Laboratory staff lift a shaker's flask platform out by hand, sometimes with the flasks on it: 17.9 kg in all, shared by two handles. The same handles guide the platform sideways while it slides up to 400 mm forward in its tray. One design must fit both sides.

Measure from the middle of the platform's top face. The platform is 460 mm deep and reaches 380 mm to each side. It has M5 threads 367 mm from the centreline, at 70 and 200 mm forward and backward. The tray's side walls have their inner faces 384.5 mm from the centreline, rise 22 mm above the platform and end 208 mm forward. They are powder-coated and need about 1 mm of play on each side. Flask clamps can be moved, and their bases reach out to 355 mm from the centreline.

Hands may be gloved. The handles are wiped with 70% ethanol and work at up to 60 °C. We need 800 a year.

Each handle lifts 17.9 × 9.81 / 2 = 88 N and also acts as a slide guide. I bend both functions from one 3 mm sheet of aluminium 5052-H32, laser-cut and powder-coated. The part is symmetrical end to end, so it fits either side.

A foot 25 mm wide lies on the platform, over the four threads, and stops 3.5 mm short of the clamp bases. From it a wall rises with its outer face at 383.5 mm, 1 mm from the tray. The wall's low part is 450 mm long and 25 mm high, so it covers the tray wall's full height. With 1 mm on each side and 433 mm of it inside the tray, the platform can skew by 2 / 433, or 0.26°; a guide only as long as the 200 mm grip would allow 0.57°. That is with the platform home. Drawn out by 400 mm, it has only 33 mm of the guide left in the tray and can skew by 2 / 33, or 3.5°; the shorter guide would have left the tray altogether.

The grip rises to 95 mm in the middle, with an opening of 174 × 54 mm for a gloved hand. Its top edge turns inward by 18 mm, which stiffens it. Bending there is about 88 × 187 / 4 / 183 mm³ = 22 MPa.

The fingers carry on the opening's upper edge, which is only 3 mm thick: bare, it would press with 0.35 MPa, from 88 N over a hand 85 mm wide. So I push an EPDM edging onto it, 10 mm wide and 160 mm long. It brings the pressure down to 0.10 MPa, leaves about 50 mm of the opening's height and withstands the ethanol. Its legs may be at most 10 mm long, because the grip's bend begins there. It stands 3.5 mm out from the wall, but well above the tray's sides.

At 60 °C the coated metal can also burn an ungloved hand in the time it takes to carry the platform away. The platform must first cool to 45 °C, or be lifted with heat-insulating gloves. A label on top of each grip says so, beside the hot-surface sign. It is 150 × 10 mm, on the 12 mm that are flat there, and its print lies under a clear polyester film that withstands the ethanol. The label only warns: the metal stays as hot.

The model, in build123d:

```python
"""Side handle."""

from itertools import pairwise
from build123d import *

FRONT = (1, 0, 0)
REAR = (-1, 0, 0)
RIGHT = (0, 1, 0)
UP = (0, 0, 1)
SIDES = (-1, 1)
CUT = Mode.SUBTRACT
CLEAR = {2.9: 3.2, 3: 3.4, 3.5: 4, 4: 4.5, 4.2: 4.5, 4.8: 5.5, 5: 5.5, 6: 6.6, 8: 9, 12: 13.5}  # hole for each screw
PLATFORM = (460, 760, 8)
TRAY_HALF = PLATFORM[1] / 2 + 4.5
TRIM_SHEET = 3
HANDLE_H, HANDLE_L, HANDLE_LOW, HANDLE_FOOT, HANDLE_GAP = 95, 200, 25, 25, 1
HANDLE_HOLES = [(x, TRAY_HALF - 17.5, TRIM_SHEET) for x in (-200, -70, 70, 200)]


def on(point, way=UP, along=None):
    """A place whose z points along way."""
    return Plane(point, along or (RIGHT if way in (FRONT, REAR) else FRONT), way).location


def about(middle, size):
    return middle - size / 2, middle + size / 2


def holes(points, way, d, reach=8):
    with Locations(*[on(p, way) for p in points]):
        Cylinder(d / 2, 2 * reach, mode=CUT)


def window(place, size, r=0, reach=8):
    """Cuts an opening with round corners."""
    with BuildPart(mode=Mode.PRIVATE) as tool:
        Box(*size, 2 * reach)
        if r:
            fillet(tool.edges().filter_by(Axis.Z), r)
    add(place * tool.part, mode=CUT)


def folded(plane, span, corners, t, r=None):
    """Bent sheet that lies to the left of the line through corners, and runs square to their plane over span."""
    r, points = r or t, [Vector(*c) for c in corners]
    lefts = [(b - a).normalized().rotate(Axis.Z, 90) for a, b in pairwise(points)]
    other = [p + (a + b) * t / (1 + a.dot(b)) for p, a, b in zip(points, lefts[:1] + lefts, lefts + lefts[-1:])]
    outer = [a.cross(b).Z > 0 for a, b in pairwise(lefts)]
    way = Vector([abs(v) for v in plane.z_dir])
    with BuildPart() as sheet:
        with BuildSketch(Plane(way * min(span), plane.x_dir, plane.z_dir)):
            with BuildLine():
                FilletPolyline(*points, radius=[r + t * k for k in outer])
                FilletPolyline(*other, radius=[r + t * (not k) for k in outer])
                Line(points[0], other[0])
                Line(points[-1], other[-1])
            make_face()
        extrude(amount=abs(span[1] - span[0]), dir=way)
    return sheet.part


y, end = TRAY_HALF - HANDLE_GAP, PLATFORM[0] / 2 - 5
with BuildPart() as handle:  # a label on top of the grip warns of hot metal
    add(folded(Plane.YZ, about(0, 2 * end), [(y - HANDLE_FOOT, 0), (y, 0), (y, HANDLE_H), (y - 18, HANDLE_H)], TRIM_SHEET))
    for s in SIDES:
        window(on((s * (HANDLE_L / 2 + 100), y, HANDLE_LOW + 50), RIGHT), (200, 100), 8, HANDLE_FOOT)
    fillet([e for e in handle.edges().filter_by(Axis.Y) if abs(e.center().X) > end - 1 and e.center().Z > HANDLE_LOW - 1], 8)
    window(on((0, y, HANDLE_LOW + 27), RIGHT), (HANDLE_L - 26, 54), 6)  # its upper edge takes a push-on edging, 10 wide
    holes(HANDLE_HOLES, UP, CLEAR[5], TRIM_SHEET)

result = handle.part
```
